This piece holds a small generator's stator round the tail of a motor shaft, with 0.5 mm of air gap, and must allow turning by a few degrees to set the timing; 5,000 a year, in a dry space at up to 115 °C. Its datum is the floor of a round recess, 78 mm wide and 2.5 mm deep, where three clamps press on its rim outside a radius of 36.5 mm. Behind that floor, the stator's sheets, 59.9 mm in diameter, lie from 15 to 25 mm, located by a 3 mm spring pin on top at 20 mm; their winding, 54 mm wide, reaches from 11 to 29 mm. A circuit board seats at 32.5 mm with three M3 screws on a 66 mm circle, one at the bottom, and, seen from behind, a hex key must pass in from the left at 7.5 mm.

The air gap is only 0.5 mm, so the rim that centres the carrier and the bore that centres the sheets must run true to each other. A turned piece gets both in one chucking. 6061 aluminium cuts well and leaves the field to the sheets.

The rim is 77.96 mm, a sliding fit in the recess, so the carrier can turn. It is 2.6 mm thick and stands 0.1 mm proud, which makes the clamps press on it and not on the recess's edge. The body is 72 mm, just inside the clamps' reach.

The sheets sit in a 60 mm bore against a 1.5 mm shoulder. In front of it the bore is 57 mm and clears the winding by 1.5 mm all round. The 6 mm wall behind has room for the board's M3 threads, 8 mm deep.

A 3 mm cross hole takes the pin. An 8 mm hole in the side lets the key through, and also takes a tool that turns the carrier.

The part in FreeCAD (millimetres):

```python
"""Tacho carrier. The recess's floor is z = 0; z points to the rear, and y is up.

A size that ends in _AT is counted from the motor's flange face, 208 mm in front of that floor.
"""

import math

import FreeCAD as App
import Part
from FreeCAD import Vector

LEAD_IN, BREAK = 0.5, 0.3  # chamfers
SLIP = 0.04
PITCH = {2.5: 0.45, 3: 0.5, 4: 0.7, 6: 1.0, 8: 1.25}
HOUSING_AT, HOUSING_L = 58, 146
REAR_AT = HOUSING_AT + HOUSING_L
SHEET = 0.5
SHIELD_T = 4
SEAT_H = 2.5
CLAMP_GRIP = 0.1
THIRDS_FROM = 30  # first of the three clamps and board screws
PLUG_AT = 215.5
TACHO_D = 60
TACHO_AT = 223
TACHO_SHEETS = 20
TACHO_PIN_D = 3
TACHO_PIN_AT = TACHO_AT + TACHO_SHEETS * SHEET / 2
CARRIER_AT = REAR_AT + SHIELD_T
CARRIER_D, CARRIER_FLANGE_D, CARRIER_BORE, CARRIER_L, CARRIER_HOLE = 72, 78, 57, 32.5, 8
BOARD_CIRCLE = 66
FEEDBACK_SCREW = 3


def section(*points):
    """The half section of a round shape, through (diameter, z) points."""
    corners = [Vector(d / 2, 0, z) for d, z in points]
    return Part.Face(Part.makePolygon(corners + corners[:1]))


def tap_drill(d):
    return round(d - PITCH[d] + 0.001, 1) if d > 2.5 else d - PITCH[d]


def drilled_depth(d, depth):
    return depth + 2 * PITCH[d]


def blind_thread(shape, point, d, depth):
    """Cuts a tapped blind hole into the shape at the point, along -z."""
    down = Vector(0, 0, -1)
    shape = shape.cut(Part.makeCylinder(d / 2, depth, point, down))
    return shape.cut(Part.makeCylinder(tap_drill(d) / 2, drilled_depth(d, depth), point, down))


CARRIER_FLANGE_T = SEAT_H + CLAMP_GRIP  # proud of its seat, so that the clamps squeeze it
CARRIER_OUTSIDE = [
    (CARRIER_FLANGE_D - SLIP - 2 * BREAK, 0), (CARRIER_FLANGE_D - SLIP, BREAK), (CARRIER_FLANGE_D - SLIP, CARRIER_FLANGE_T),  # flange
    (CARRIER_D, CARRIER_FLANGE_T), (CARRIER_D, CARRIER_L - BREAK), (CARRIER_D - 2 * BREAK, CARRIER_L),  # body
]
CARRIER_INSIDE = [
    (TACHO_D + 2 * BREAK, CARRIER_L), (TACHO_D, CARRIER_L - LEAD_IN), (TACHO_D, TACHO_AT - CARRIER_AT),  # seat of the laminations
    (CARRIER_BORE, TACHO_AT - CARRIER_AT), (CARRIER_BORE, 0),
]
BOARD_THREAD_L = 8

carrier = section(*CARRIER_OUTSIDE, *CARRIER_INSIDE).revolve(Vector(0, 0, 0), Vector(0, 0, 1), 360)
carrier = carrier.cut(Part.makeCylinder(CARRIER_HOLE / 2, CARRIER_D, Vector(0, 0, PLUG_AT - CARRIER_AT), Vector(-1, 0, 0)))
carrier = carrier.cut(Part.makeCylinder(TACHO_PIN_D / 2, CARRIER_D, Vector(0, 0, TACHO_PIN_AT - CARRIER_AT), Vector(0, 1, 0)))
for i in range(3):
    angle = math.radians(THIRDS_FROM + i * 120)
    point = Vector(BOARD_CIRCLE / 2 * math.cos(angle), BOARD_CIRCLE / 2 * math.sin(angle), CARRIER_L)
    carrier = blind_thread(carrier, point, FEEDBACK_SCREW, BOARD_THREAD_L)

result = carrier
Part.show(result)
```
